We need the white double-wheel ornament for the outside of a toy robot's black track pod. It should read as two big road wheels, joined so that they go on as one piece.

Take the middle of the pod's flat outer face as datum, x along the pod, y up. The flat is 100 mm long and 44.8 high with round ends. The wall behind it is 1.5 mm thick and has eight 2.6 mm holes at (±17, ±9) and (±41, ±9), each widening to 4 mm on the inside. Four moulded bolt heads, 4.1 mm across at the foot, stand on the face at (±9.2, ±18.5) and must stay clear.

When the toy lies on its side it rests largely on this piece, with up to 9 N. Indoor use, children's hands. 200,000 a year.

White on black is cheapest as a separate moulding, so this is one ABS piece: two domes 44 mm across at 55 mm centres, joined by two bars. It measures 99 x 44 mm and stays on the flat. The bars end 15.2 mm from the middle, which leaves over 1 mm to the bolt heads.

The domes rise 3.6 mm, with a cap 0.4 higher. They are hollow behind a 1.3 mm skin, since a solid disc that thick would sink as it cools. The short bars rise 2.8 mm. Solid, they would be over twice as thick as the skin and sink too, so they are cored from behind to the same 1.3 mm. The coring opens into the domes, so that no rib crosses behind the bars to mark them.

The skin would also sink over the 3.6 mm posts behind it, and these must stay solid for their studs. So the show face has a fine matt texture, VDI 3400 Ref 27, that hides the posts' shallow marks. Its steepest sides lean 2.5 degrees, enough for so fine a texture to leave the mould unscuffed.

Eight 2.4 mm studs pass through the pod's wall and are heat-staked into its countersinks, flush inside. That needs no screws and leaves nothing to see or pick at. Each stud grows from a 3.6 mm post that stands on the wall, so four posts as well as the rim carry each dome when the toy lies on it.

The model, in CadQuery:

```python
"""Wheel trim. Two false wheels joined by two bars."""

from math import radians, tan
import cadquery as cq

WALL = 1.5
CORE_DRAFT = 0.6  # bosses and bores
PEG_D = 2.4
STAKE_D, STAKE_H = 4, 0.7  # the flush head of a heat-staked stud
HUB_X = 27.5
HUB_R = 22
HUB_TOP_R = 16
HUB_CAP_R = 6
TRIM_RISE, TRIM_CAP_RISE, TRIM_BAR, TRIM_BAR_RISE, TRIM_WINDOW = 3.6, 0.4, 15.2, 2.8, 6.4
TRIM_STUDS = [(sx * x, sy * 9) for sx in (-1, 1) for x in (17, 41) for sy in (-1, 1)]


def slope(angle):
    return tan(radians(angle))


def stud(root, face, staked):
    """A stud that runs down from root through a wall to its far face. Staked, its tail fills the countersink there."""
    r, head = PEG_D / 2, STAKE_D / 2
    tail = STAKE_H * ((r * r + r * head + head * head) / (3 * r * r) - 1)
    if staked:
        profile = [(0, face), (head, face), (r, face + STAKE_H), (r, root), (0, root)]
    else:
        profile = [(0, face - tail), (r, face - tail), (r, root), (0, root)]
    return cq.Workplane("XZ").polyline(profile).close().revolve(360, (0, 0, 0), (0, 1, 0))


def trim_domes(inset=0.0):
    r, top = HUB_R - 1.4 * inset, TRIM_RISE - inset
    shoulder = (r - 0.7, top - 1.5)
    profile = (
        cq.Sketch()
        .polygon([(0, 0), (r, 0), (r - 0.03, 0.7 - inset / 3), shoulder, (HUB_TOP_R, top), (0, top), (0, 0)])
        .vertices(cq.selectors.NearestToPointSelector((*shoulder, 0)))
        .fillet(1.8 - inset)
        .reset()
        .vertices(cq.selectors.NearestToPointSelector((HUB_TOP_R, top, 0)))
        .fillet(6)
        .reset()
    )
    cap_r, cap_h = HUB_CAP_R - inset, top + TRIM_CAP_RISE - 1
    cap = cq.Solid.makeCone(cap_r + cap_h * slope(10), cap_r, cap_h, cq.Vector(0, 0, 1))
    dome = (
        cq.Workplane("XZ")
        .placeSketch(profile)
        .revolve(360, (0, 0, 0), (0, 1, 0))
        .union(cq.Workplane(obj=cap))
    )
    return dome.translate((-HUB_X, 0, 0)).union(dome.translate((HUB_X, 0, 0)))


def trim_bars(inset=0.0):
    return (
        cq.Workplane("XY")
        .rarray(1, TRIM_BAR + TRIM_WINDOW, 1, 2)
        .rect(2 * HUB_X - 10 - 2 * inset, TRIM_BAR - TRIM_WINDOW - 2 * inset)
        .extrude(TRIM_BAR_RISE - inset, taper=5)
        .faces(">Z")
        .edges()
        .fillet(2.2 - inset)
    )


staked = True

# cored to the domes' skin, and open to them
hollow = trim_domes(1.3).union(trim_bars(1.3))

# the show face's matt texture hides the marks of these posts
post = cq.Workplane(obj=cq.Solid.makeCone(3.6 / 2, 3.6 / 2 + TRIM_RISE * slope(CORE_DRAFT), TRIM_RISE))
for x, y in TRIM_STUDS:
    hollow = hollow.cut(post.translate((x, y, 0)))

trim = trim_domes().union(trim_bars()).cut(hollow)
for x, y in TRIM_STUDS:
    trim = trim.union(stud(0, -WALL, staked).translate((x, y, 0)))

result = trim
```
